First gear of a four-stage reduction in a steering servo, on the motor's shaft. Heights are from the motor's mounting face.

- Shaft: 2 mm, with a knurled end 2.03 mm across from 3 to 6 mm up.
- Mating wheel: 69 teeth, module 0.3, 20° pressure angle, profile shift -0.4. Its axis is 12.3 mm away. Its teeth lie between 3.9 and 5.4 mm up, and it may float upward by 0.2 mm.
- Reduction wanted: about 5.3:1, with 0.05 mm of backlash shared equally between the gears.
- Torque: 27 mN m at stall, in both directions. Speed: up to 20,000 rpm.
- Surroundings: a plastic hood leaves a space 6 mm across, with a roof at 6.4 mm.
- The motor goes in with this gear already on it. The wheel is lowered into mesh afterwards, over this gear's free end.
- Greased for life; 20,000 a year.

The centre distance fixes the teeth: 2 x 12.3 / 0.3 - 69 = 13. So few teeth would be undercut at standard depth. A profile shift of +0.4 prevents that and cancels the wheel's -0.4, so the centre distance stays at 12.3 mm.

At stall the tooth force is 27 / 1.95 = 14 N. Over the wheel's 1.5 mm width that is about 100 MPa in bending, which brass carries. Brass also cuts quickly and runs well against a steel wheel at 20,000 rpm. The blank is turned and reamed from bar, then hobbed on its bore so that the teeth run true to the shaft.

The 2 mm bore presses on the knurl and leaves 0.7 mm of metal under the tooth roots. The pinion is 3 mm long and covers the wheel at both ends of its float. It is 4.74 mm over the teeth, well inside the hood, and the tips are chamfered at the free end to lead it into mesh.

CAD program (CadQuery, mm):

```python
"""Motor pinion. z = 0 is its end toward the motor, 3 mm up from the motor's mounting face; its free end is at z = 3."""

import math
import cadquery as cq

BORE_EDGE = 0.2
STAGE_1 = dict(module=0.3, pinion=13, pinion_shift=0.4)
PRESSURE_ANGLE, TOOTH_EDGE = 20, 0.25
BACKLASH = 0.05  # in the mesh, half off each gear
MOTOR_PINION_L = 3
MOTOR_SHAFT_D = 2


def polar(radius, degrees):
    return radius * math.cos(math.radians(degrees)), radius * math.sin(math.radians(degrees))


def tip_d(stage, which):
    return stage["module"] * (stage[which] + 2 + 2 * stage[which + "_shift"])


def root_d(stage, which):
    return stage["module"] * (stage[which] - 2.5 + 2 * stage[which + "_shift"])


def half_tooth(stage, which, radius):
    """Half the angle that an involute tooth spans at that radius."""
    module, teeth, angle = stage["module"], stage[which], math.radians(PRESSURE_ANGLE)
    thickness = module * (math.pi / 2 + 2 * stage[which + "_shift"] * math.tan(angle)) - BACKLASH / 2
    roll = math.acos(min(module * teeth / 2 * math.cos(angle) / radius, 1))
    return math.degrees(thickness / (module * teeth) + math.tan(angle) - angle - math.tan(roll) + roll)


def gear_outline(stage, which):
    """An involute spur gear with a tooth on +x."""
    root, tip, pitch = root_d(stage, which) / 2, tip_d(stage, which) / 2, 360 / stage[which]
    flank = [(r, half_tooth(stage, which, r)) for r in (root + (tip - root) * k / 6 for k in range(7))]
    outline = cq.Workplane("XY").moveTo(*polar(root, -flank[0][1]))
    for k in range(stage[which]):
        middle = k * pitch
        rising = [polar(r, middle - a) for r, a in flank]
        falling = [polar(r, middle + a) for r, a in reversed(flank)]
        outline = (
            outline.spline(rising[1:], includeCurrent=True)
            .threePointArc(polar(tip, middle), falling[0])
            .spline(falling[1:], includeCurrent=True)
            .threePointArc(polar(root, middle + pitch / 2), polar(root, middle + pitch - flank[0][1]))
        )
    return outline.close()


def pinion(stage, length, bore):
    """A pinion whose teeth are chamfered at its free end, z = length."""
    tip = tip_d(stage, "pinion") / 2
    tooth_chamfer = (
        cq.Workplane("XZ")
        .polyline([(tip - TOOTH_EDGE, length), (tip + 1, length), (tip + 1, length - TOOTH_EDGE - 1)])
        .close()
        .revolve(360, (0, 0), (0, 1))
    )
    return (
        gear_outline(stage, "pinion")
        .extrude(length)
        .cut(tooth_chamfer)
        .faces(">Z")
        .workplane(origin=(0, 0, length))
        .hole(bore)
        .edges("%CIRCLE")
        .edges(cq.selectors.RadiusNthSelector(0))
        .chamfer(BORE_EDGE)
    )


result = pinion(STAGE_1, MOTOR_PINION_L, MOTOR_SHAFT_D)
```
